- Front and side cover of a robot's torso. Origin: the middle, at the hip axes; x left, y rearward, z up.
- Frame sides at x = ±97 with M3 threads at (y, z) = (-86, 203) and (-63, 109). The lower screw also holds a guard outside.
- The guard's flanks leave 208.6 mm between them. Two more M3 screws come from its front, at x = ±93, z = 109, and need a thread at y = -124.
- A rear cover starts at y = 53. A top cover's edge runs at z = 184 in front, rises from y = -128 to -90, and goes on at 209.
- Handle legs, 16 x 18 mm, pass through the sides at z = 148, y = -56 and 40.
- A light bar, 106 x 5 x 6 mm, shows in front at z = 180.
- A fan-cooled computer sits above z = 207 and needs air from the sides. The frame's sides have windows for it, from y = -47 to 37 and z = 175 to 205.
- Sun, dust and knocks. Build rate: 60 a year.

The shell carries only itself, the light and part of the guard, so it is ASA with 2.4 mm walls. ASA stands sunlight, and at 60 a year a mould this large wouldn't pay. It is printed on its lower edge.

The sides lie at x = ±104, just inside the guard. Round spacers on their inner faces reach the frame at 97 mm, so the screws clamp solid plastic and don't pull the wall in.

Two bosses at y = -124 hold M3 inserts for the guard's front screws. A trough in the nose takes the light bar, with a 4 mm hole for its lead.

Eleven slanted slots a side, 3 mm wide, sit just below the computer. Together they open about 590 mm² on each side. They also let dust in, which a sealed box would avoid at the price of heat.

Seams to the other covers, and the play round the handles, are 0.3 mm.

The part in CadQuery (millimetres):

```python
"""Front shell."""

import math
import cadquery as cq

LEFT, RIGHT = SIDES = (1, -1)
CLEAR = {3: 3.4, 4: 4.5, 5: 5.5, 6: 6.6}
HEAD_ROOM = {3: 6.2, 4: 7.6, 5: 9.5}
WALL, SEAM = 2.4, 0.3
TUB_X, TUB_BOTTOM, TUB_TOP, TUB_REAR, TUB_EDGE = 104, 98, 255, 110, 11
BROW, BROW_SIDE, CHIN, CROWN = (59, -175, 183), (TUB_X, -126, 183), (57, -153, TUB_BOTTOM), (85, -104, TUB_TOP)
SHOULDER_Z, NAPE = 226, (96, 236)
TAIL = ((TUB_X, 62, TUB_BOTTOM), (TUB_X, 98, 135), (58, TUB_REAR, TUB_BOTTOM))
COVER_LINE = [(-200, 184), (-128, 184), (-90, 209), (130, 209)]  # y, z of the top cover's lower edge
REAR_SEAM_Y = 53
SHELL_SCREWS, PANEL_SCREWS = [(-86, 203), (60, 203)], [(-63, 109), (59, 122)]  # y, z
VENTS, VENT_PITCH, VENT_START, VENT_RISE, VENT_W = 11, 7, (-42, 186), (11, 15), 3
LIGHT_BAR, LIGHT_Z = (106, 5, 6), 180
GUARD_UPPER = (93, 109)
GUARD_UPPER_SEAT = -128
HANDLE_Z = 148
HANDLE_LEGS = (-56, 40)
HANDLE_BAR = 16
HANDLE_H = 18
HANDLE_EDGE = 5
CHASSIS_X = 97


def facet(a, b, c, inside):
    """The plane through three corners, looking outward."""
    a, b, c = cq.Vector(a), cq.Vector(b), cq.Vector(c)
    normal = (b - a).cross(c - a).normalized()
    return cq.Plane(origin=a, normal=normal if normal.dot(a - cq.Vector(inside)) > 0 else normal * -1)


def along_x(a, b):
    """Corners of a facet that runs across the robot, from two (y, z)."""
    return (0, *a), (1, *a), (0, *b)


def along_y(a, b):
    """Corners of a facet that runs fore and aft, from two (x, z)."""
    return (a[0], 0, a[1]), (a[0], 1, a[1]), (b[0], 0, b[1])


TUB_SIDE, TUB_BACK = along_y((TUB_X, 0), (TUB_X, 1)), along_x((TUB_REAR, 0), (TUB_REAR, 1))
TUB_FACETS = (
    TUB_SIDE, along_y((0, TUB_TOP), (1, TUB_TOP)), along_y((0, TUB_BOTTOM - 20), (1, TUB_BOTTOM - 20)),
    along_x(BROW[1:], CHIN[1:]), along_x(BROW[1:], CROWN[1:]), (BROW, BROW_SIDE, CHIN), (BROW, BROW_SIDE, CROWN),
    along_y((TUB_X, SHOULDER_Z), CROWN[::2]), TUB_BACK, along_x((TUB_REAR, NAPE[1]), (NAPE[0], TUB_TOP)), TAIL,
)  # fmt: skip


def faceted(facets, inside, edge, inset):
    """A block cut to its facets on both sides, with rounded edges, and smaller all round by inset."""
    block = cq.Workplane().box(600, 600, 600)
    for corners in facets:
        for s in SIDES:
            plane = facet(*[(s * x, y, z) for x, y, z in corners], inside)
            if s == RIGHT and abs(plane.zDir.x) < 1e-9:
                continue  # this facet runs right across
            block = block.cut(cq.Workplane(plane).workplane(offset=-edge).rect(2000, 2000).extrude(1000))
    shells = block.solids().shell(edge - inset).shells().vals()
    outer = max(shells, key=lambda shell: shell.BoundingBox().zlen)
    return cq.Workplane(obj=cq.Solid.makeSolid(outer))


def tub(inset=0):
    return faceted(TUB_FACETS, (0, 0, 180), TUB_EDGE, inset)


def above(z):
    return cq.Workplane(origin=(0, 0, z)).rect(600, 600).extrude(400)


def tub_wall():
    inner = tub(WALL)
    wall = tub().cut(inner).intersect(above(TUB_BOTTOM))
    section = inner.intersect(above(TUB_BOTTOM + 1)).faces("<Z").val()
    land = cq.Solid.extrudeLinear(section, cq.Vector(0, 0, -1))
    return wall.cut(cq.Workplane(obj=land))  # a land on the lower edge


def above_cover_line(drop=0):
    points = [*[(y, z - drop) for y, z in COVER_LINE], (COVER_LINE[-1][0], 2 * TUB_TOP), (COVER_LINE[0][0], 2 * TUB_TOP)]
    return cq.Workplane("YZ").polyline(points).close().extrude(400, both=True)


def on_side(x, spots):
    """Places on a plane across the robot's x axis."""
    return cq.Workplane("YZ", origin=(x, 0, 0)).pushPoints(spots)


def on_front(y, spot):
    return cq.Workplane("XZ", origin=(0, y, 0)).pushPoints([(s * spot[0], spot[1]) for s in SIDES])


def shell_screw_bosses(shell, k):
    """Spacers that seat the shell on the chassis, with their holes."""
    spots = [SHELL_SCREWS[k], PANEL_SCREWS[k]]
    for s in SIDES:
        shell = shell.union(on_side(s * CHASSIS_X, spots).circle(4.8).extrude(s * (TUB_X - CHASSIS_X - 1)))
    for s in SIDES:
        shell = shell.cut(on_side(s * TUB_X, [SHELL_SCREWS[k]]).circle(HEAD_ROOM[3] / 2).extrude(-s * 1.8))
    return shell.cut(on_side(0, spots).circle(CLEAR[3] / 2).extrude(TUB_X, both=True))


def handle_ports():
    return (
        on_side(0, [(y, HANDLE_Z) for y in HANDLE_LEGS])
        .rect(HANDLE_BAR + 2 * SEAM, HANDLE_H + 2 * SEAM)
        .extrude(TUB_X, both=True)
        .edges("|X")
        .fillet(HANDLE_EDGE)
    )


LIGHT_AT = (0, BROW[1] + 1, LIGHT_Z)


def make_front_shell():
    shell = tub_wall()
    # bosses for the guard's upper screws
    shell = shell.union(on_front(GUARD_UPPER_SEAT + 4, GUARD_UPPER).circle(4.5).extrude(-12))
    # trough of the light bar
    shell = shell.union(
        cq.Workplane()
        .box(LIGHT_BAR[0] + 2, LIGHT_BAR[1] + 1, LIGHT_BAR[2] + 4, centered=(True, False, True))
        .translate((0, LIGHT_AT[1] + 2, LIGHT_Z - 1))
    )
    shell = shell.cut(above_cover_line(SEAM))
    shell = shell.cut(cq.Workplane("XZ", origin=(0, REAR_SEAM_Y - SEAM, 0)).rect(800, 800).extrude(-400))
    shell = shell.cut(
        cq.Workplane()
        .box(LIGHT_BAR[0] + 0.4, 3 * LIGHT_BAR[1], LIGHT_BAR[2] + 2, centered=(True, False, True))
        .translate((0, LIGHT_AT[1] - 2 * LIGHT_BAR[1], LIGHT_Z + 1))
    )
    shell = shell.cut(cq.Workplane("XZ", origin=(0, BROW[1] + 12, LIGHT_Z)).circle(4 / 2).extrude(8))
    shell = shell_screw_bosses(shell, 0)
    shell = shell.cut(handle_ports())
    vents = [(VENT_START[0] + k * VENT_PITCH + VENT_RISE[0] / 2, VENT_START[1] + VENT_RISE[1] / 2) for k in range(VENTS)]
    shell = shell.cut(
        on_side(0, vents)
        .slot2D(math.hypot(*VENT_RISE), VENT_W, math.degrees(math.atan2(*VENT_RISE[::-1])))
        .extrude(TUB_X, both=True)
    )
    shell = shell.cut(on_front(GUARD_UPPER_SEAT + 4, GUARD_UPPER).circle(5).extrude(10))
    return shell.cut(on_front(GUARD_UPPER_SEAT + 4, GUARD_UPPER).circle(4 / 2).extrude(-12))  # insert M3


result = make_front_shell()
```
